- Leads a 12 mm pipe, 10.2 mm inside, gas-tight through the wall of a steel vessel.
- It serves three places, always square to the wall, in 18 mm holes. Two are in a shell of 170 mm outside diameter, with walls of 5 and 6.5 mm. One is in a pipe of 114.3 x 3.6.
- Where the wall is 5 mm thick, close-fitting machine parts slide past inside, so nothing may stand into the 160 mm bore.
- At that same place a 10 mm tube joins from within. Its end lies 4 mm outside the shell's surface.
- Pipes are joined by torch: on the 170 mm shell after it is complete, on the 114.3 mm vessel before it is filled and closed.
- Helium and hot polyglycol oil at up to 20 bar; 35 bar in the test.
- Three go into each machine, so 900 a year.

One plain turned piece can serve all three places, which makes 900 a year of a single part. It is cut from S235 bar, which welds to the vessels and brazes to steel or copper pipe. The brazing socket is cut in a second chucking.

A spigot of 17.9 × 4 mm centres the boss in its hole. In the 5 mm wall it ends 1 mm short of the bore, so the parts inside pass freely.

The outer socket is 12.1 mm wide and 10 mm deep. In the test the pipe is pushed out with 3.5 MPa × 115 mm² = 400 N. The joint's 377 mm² then carry about 1 MPa.

Behind the socket the bore is 10.1 mm. It is nearly the pipe's own bore, leaves a 1 mm step for the pipe to stop on, and takes the 10 mm tube from within over 8 mm. The outside is 22 mm, which leaves 5 mm of wall round the socket.

The part in FreeCAD (millimetres):

```python
"""Pipe boss."""

import FreeCAD as App
import Part
from FreeCAD import Vector

BOSS_D, BOSS_HOLE, BOSS_LONG, BOSS_SPIGOT, BOSS_BORE = 22, 18, 18, 4, 10.1
SOCKET, BRAZE_PLAY, WELD_PLAY = 10, 0.1, 0.1  # depth and play of brazing sockets; play of welded spigots


def disc(d, z0, z1):
    """Cylinder along Z, from z0 to z1."""
    return Part.makeCylinder(d / 2, z1 - z0, Vector(0, 0, z0))


boss = disc(BOSS_D, 0, BOSS_LONG)
boss = boss.fuse(disc(BOSS_HOLE - WELD_PLAY, -BOSS_SPIGOT, 0))
boss = boss.cut(disc(BOSS_BORE, -BOSS_SPIGOT - 1, BOSS_LONG + 1))
boss = boss.cut(disc(12 + BRAZE_PLAY, BOSS_LONG - SOCKET, BOSS_LONG))

result = boss.removeSplitter()
Part.show(result)
```
